A drone's slide-in battery needs the lower half of its case, 7 mm high up to the seam with the lid. Seen from the front end and centre line, it holds a 30 x 55 x 10 mm pouch cell from 20.5 to 75.5 mm back, with 2 mm foam at both ends and 0.5 mm under it, and a 30 x 15 x 1 mm board centred 8.7 mm back and 3.4 mm above the underside, with 1.5 mm holes 13 mm to the left and 5.7 mm before and behind its middle. A power socket, 9.6 mm wide and 5.2 mm high, stands on the board's centre line and faces forward; the right flank has a USB-C socket, 8.94 x 3.26 mm, at 8.7 mm and a charge lamp at 15.1 mm. The bay's mouth is 33.4 mm wide and ends 72.6 mm back, its rails stand 12.5 to 13.9 mm out, and keyways 1.6 mm deep are cut in the mouth's lower edge from 11.1 to 12.6 mm out; the pack must not enter upside down. The cell may burn if damaged, fingers pull the pack out, and 200,000 are needed yearly.

A cell that may burn settles the material: flame-retardant ABS, moulded with 1 mm walls. The tray is 32.8 mm wide, which leaves 0.3 mm on each side in the mouth and 0.4 mm beside the cell.

Two runners under the floor, 1.4 mm high and 11.3 to 12.4 mm from the centre line, slide inside the bay's rails. They fit the keyways only when the pack is the right way up. Their pointed noses help them in.

The board rests on four posts, two of them with pegs through its holes. A cross wall behind it gives the front foam something to press on and has a gap for the cell's leads. The openings for the power socket, the USB-C socket and a charge lamp are notches down from the seam, so the mould needs no slides.

The rim is moulded with a low ridge that melts to weld it to the lid, which leaves nothing for a customer to open. A flat rim would have no such ridge to melt, and the weld round the cell could fail. The ridge runs along the middle of the wall, 0.35 mm high, 0.6 mm wide at its foot and 0.1 mm at its crest, all round but for the notches. Melted and spread over the 1 mm wall, it adds 0.12 mm, so the rim is moulded that much below the seam, together with the tops of the cross wall and of the ribs on the flanks, which could otherwise hold the lid off the weld. Small ribs on the flanks and a lip under the tail give the fingers a grip.

The part in CadQuery (millimetres):

```python
"""Battery tray, drawn where it sits in the drone and as it is moulded, before the lid is welded on.

The front end is at y = -9.5 and the underside at z = 14; +x is the right, seen from the front.
"""

import math
import cadquery as cq

THIN = 1.0  # walls of the case
RIB_DRAFT = 0.8
SLIP = 0.15  # play of a glued or located part, on its width
PACK_W, PACK_Y, PACK_Z, PACK_SEAM_Z = 32.8, (-9.5, 69), (14, 27.6), 21
PACK_R = (1.5, 2.5)
DIRECTOR = (0.6, 0.1, 0.35)  # the ridge that melts to weld the lid on: foot, crest and height
MELT = (DIRECTOR[0] + DIRECTOR[1]) / 2 * DIRECTOR[2] / THIN  # what the molten ridge adds to the wall
CELL = (30, 55, 10)
CELL_Y = 38.5
CUSHION = (8, 8, 2)
CUSHION_X = 9.8
BULKHEAD_Y = CELL_Y - CELL[1] / 2 - CUSHION[2] - THIN
PACK_BOARD_Y = -0.8
PACK_BOARD_Z = 17.4
RUNNER_X, RUNNER_Y, RUNNER_H = (11.3, 12.4), (-8, 54), 1.4  # runners guide the pack between the rails, and keep it out if it is upside down
GRIP_YS, GRIP_H = (64.2, 66), 0.5  # ribs for the fingers on the pack's flanks
PACK_SOCKET, USB_Y, USB_MOUTH = (9.6, 8, 5.2), -0.8, (9.6, 3.8)  # the mouth passes a USB-C receptacle of 8.94 x 3.26
CHARGE_LAMP_Y = USB_Y + 6.4
PACK_PEGS, PACK_PEG_HOLE = [(-13, PACK_BOARD_Y + y) for y in (-5.7, 5.7)], 1.5
BOARD_T = 1


def outline(corners, z):
    """A closed wire at height z through corners (x, y) or (x, y, radius)."""
    points = [cq.Vector(c[0], c[1], z) for c in corners]
    ends = []
    for i, p in enumerate(points):
        radius = corners[i][2] if len(corners[i]) > 2 else 0
        if not radius:
            ends.append((p,))
            continue
        a, b = (points[i - 1] - p).normalized(), (points[(i + 1) % len(points)] - p).normalized()
        half = math.acos(max(-1, a.dot(b))) / 2
        run = radius / math.tan(half)
        ends.append((p + a * run, p + (a + b).normalized() * (radius / math.sin(half) - radius), p + b * run))
    edges = []
    for here, after in zip(ends, ends[1:] + ends[:1]):
        if len(here) > 1:
            edges.append(cq.Edge.makeThreePointArc(*here))
        edges.append(cq.Edge.makeLine(here[-1], after[0]))
    return cq.Wire.assembleEdges(edges)


def rect(x0, x1, y0, y1, radius=0):
    return [(x0, y0, radius), (x1, y0, radius), (x1, y1, radius), (x0, y1, radius)]


def inset(corners, by):
    """The same convex outline, moved inward."""
    points = [cq.Vector(c[0], c[1], 0) for c in corners]
    way = math.copysign(1, sum(a.cross(b).z for a, b in zip(points, points[1:] + points[:1])))
    out = []
    for i, p in enumerate(points):
        a = (p - points[i - 1]).normalized()
        b = (points[(i + 1) % len(points)] - p).normalized()
        k = by * way / (1 + a.dot(b))
        radius = corners[i][2] if len(corners[i]) > 2 else 0
        out.append((p.x - (a.y + b.y) * k, p.y + (a.x + b.x) * k, radius and max(radius - by, 0.3)))
    return out


def stack(*layers):
    """A solid through outlines at heights: (z, corners), ..."""
    return cq.Workplane(obj=cq.Solid.makeLoft([outline(corners, z) for z, corners in layers], True))


def block(corners, z0, z1, draft=RIB_DRAFT):
    """A prism that has the outline at z0 and narrows toward z1."""
    return stack((z0, corners), (z1, inset(corners, abs(z1 - z0) * math.tan(math.radians(draft)))))


def pin(at, d, z0, z1, draft=RIB_DRAFT):
    """A round boss or core pin of diameter d at z0 that narrows toward z1."""
    tip = d / 2 - (z1 - z0) * math.tan(math.radians(draft))
    return cq.Workplane(obj=cq.Solid.makeCone(d / 2, tip, z1 - z0, cq.Vector(at[0], at[1], z0), cq.Vector(0, 0, 1)))


def pack_plan(by):
    (y0, y1), (front, rear) = PACK_Y, PACK_R
    return inset([(-PACK_W / 2, y0, front), (PACK_W / 2, y0, front), (PACK_W / 2, y1, rear), (-PACK_W / 2, y1, rear)], by)


def pack_form(z, wall):
    """The case from its seam to the floor or roof at z; with a wall, the room inside."""
    way = math.copysign(1, z - PACK_SEAM_Z)
    corner = 0.8 - wall / 2
    return stack(
        (PACK_SEAM_Z, pack_plan(wall)),
        (z - way * (wall + corner), pack_plan(wall + 0.07)),
        (z - way * wall, pack_plan(wall + 0.07 + corner * (0.3 if wall else 1))),
    )


def pack_windows():
    """The mouths of the power socket and of the USB-C charging socket, and the window of the charge lamp, as notches from the seam."""
    top = PACK_BOARD_Z + BOARD_T
    in_flank = lambda y, wide: rect(PACK_W / 2 - 1.5, PACK_W / 2 + 1, y - wide / 2, y + wide / 2)
    power = block(rect(-PACK_SOCKET[0] / 2 - 0.2, PACK_SOCKET[0] / 2 + 0.2, PACK_Y[0] - 1, PACK_Y[0] + 1.5), PACK_SEAM_Z, top - 0.1)
    usb = block(in_flank(USB_Y, USB_MOUTH[0]), PACK_SEAM_Z, top - 0.2)
    lamp = block(in_flank(CHARGE_LAMP_Y, 1.2), PACK_SEAM_Z, top + 0.4)
    return power.union(usb).union(lamp)


def pack_fittings(z):
    """What tray and lid both have: their half of the wall between board and cell, open for the cell's leads, and the finger ribs."""
    way = math.copysign(1, z - PACK_SEAM_Z)
    leads_x = CUSHION_X - CUSHION[0] / 2 - SLIP - 0.6
    fittings = (
        block(rect(-PACK_W / 2, PACK_W / 2, BULKHEAD_Y, BULKHEAD_Y + THIN), PACK_SEAM_Z, z, -0.5)
        .intersect(pack_form(z, THIN / 2))
        .cut(block(rect(-leads_x, leads_x, BULKHEAD_Y - 1, BULKHEAD_Y + 2), PACK_SEAM_Z, PACK_SEAM_Z + way * 2))
    )
    for y in GRIP_YS:
        rib_plan = [(PACK_W / 2 - 0.5, y - 0.8), (PACK_W / 2 + GRIP_H, y - 0.35), (PACK_W / 2 + GRIP_H, y + 0.35), (PACK_W / 2 - 0.5, y + 0.8)]
        rib = block(rib_plan, PACK_SEAM_Z, z - way * 1.2)
        fittings = fittings.union(rib).union(rib.mirror("YZ"))
    return fittings


floor, under = PACK_Z[0] + THIN, PACK_Z[0] - RUNNER_H
tray = (
    pack_form(PACK_Z[0], 0)
    .cut(pack_form(PACK_Z[0], THIN))
    .cut(pack_windows())
    .union(pack_fittings(PACK_Z[0]))
)
for at in PACK_PEGS:  # seats and pegs of the board
    tray = tray.union(pin(at, 3, floor - 0.2, PACK_BOARD_Z))
    tray = tray.union(pin(at, PACK_PEG_HOLE - SLIP, PACK_BOARD_Z, PACK_BOARD_Z + 2.4))
for y in (PACK_BOARD_Y - 6.2, PACK_BOARD_Y + 6.2):
    tray = tray.union(pin((12.6, y), 2.2, floor - 0.2, PACK_BOARD_Z))

# Runners with pointed noses, and a lip for the finger under the tail
(x0, x1), (y0, y1) = RUNNER_X, RUNNER_Y
runner = block([(x0, y0), (x1 - 0.5, y0), (x1, y0 + 3), (x1, y1), (x0, y1)], PACK_Z[0] + 0.1, under)
lip = block(rect(-x0, x0, PACK_Y[1] - 2.4, PACK_Y[1] - 1.2, 0.4), PACK_Z[0] + 0.1, under, 3)
tray = tray.union(runner).union(runner.mirror("YZ")).union(lip)

# Rim, cross wall and finger ribs end below the seam by what the ridge adds; the ridge stands on the rim, open at the notches
(foot, crest, high), rim = DIRECTOR, PACK_SEAM_Z - MELT
above = cq.Workplane(obj=cq.Solid.extrudeLinear(outline(pack_plan(-1), rim), [], cq.Vector(0, 0, MELT + 1)))
outer, inner = [
    stack((rim, pack_plan((THIN + way * foot) / 2)), (rim + high, pack_plan((THIN + way * crest) / 2)))
    for way in (-1, 1)
]
ridge = outer.cut(inner).cut(pack_windows().translate((0, 0, 1)))
tray = tray.cut(above).union(ridge)

result = tray
```
